Satellite receivers with compasses must stand clear of a drone's motor leads, and this part carries one of them. From its lower end as datum, a clamping collar with a 14.2 mm bore holds it up to 18 mm, a 2.2 mm tapping screw enters from one side at 12 mm to fix the compass's heading, and the receiver's head seats on it from 79 to 87 mm. A lead with a 9 x 4.4 mm plug passes up through it, a careless hand may push the head sideways with 50 N, and it must not disturb the compass; we need 40 a year.

The plug settles the form. Its diagonal is 10 mm, so a 14 mm tube with a 0.8 mm wall, 12.4 mm inside, lets it through.

Steel would disturb the compass. Aluminium 6061-T6 doesn't, and it is strong enough: 50 N about 74 mm above the collar gives 3.7 N m, and 3,700 / 104 mm³ = 36 MPa. There is no case for a dearer alloy.

The tube is sawn to 87 mm, so that it ends against the stop in the head. The only other operation is a 1.75 mm pilot hole, drilled through one wall in a jig. The jig matters because that screw sets the heading. The hole lies inside the collar, away from the most heavily bent section. Anodising covers the exposed length.

The model, in CadQuery:

```python
"""Mast."""

import cadquery as cq

PILOT_22 = 1.75
TUBE_WALL = 0.8
MAST_D = 14
MAST_FROM = 451
HEAD_Z = 535
MAST_KEY = 12


def ring(outer, bore, height):
    return cq.Workplane("XY").circle(outer / 2).circle(bore / 2).extrude(height)


MAST_L = HEAD_Z + 3 - MAST_FROM

key_hole = (
    cq.Workplane("XZ", origin=(0, 0, MAST_KEY))
    .circle(PILOT_22 / 2)
    .extrude(-MAST_D)
)

mast = ring(MAST_D, MAST_D - 2 * TUBE_WALL, MAST_L).cut(key_hole)

result = mast
```
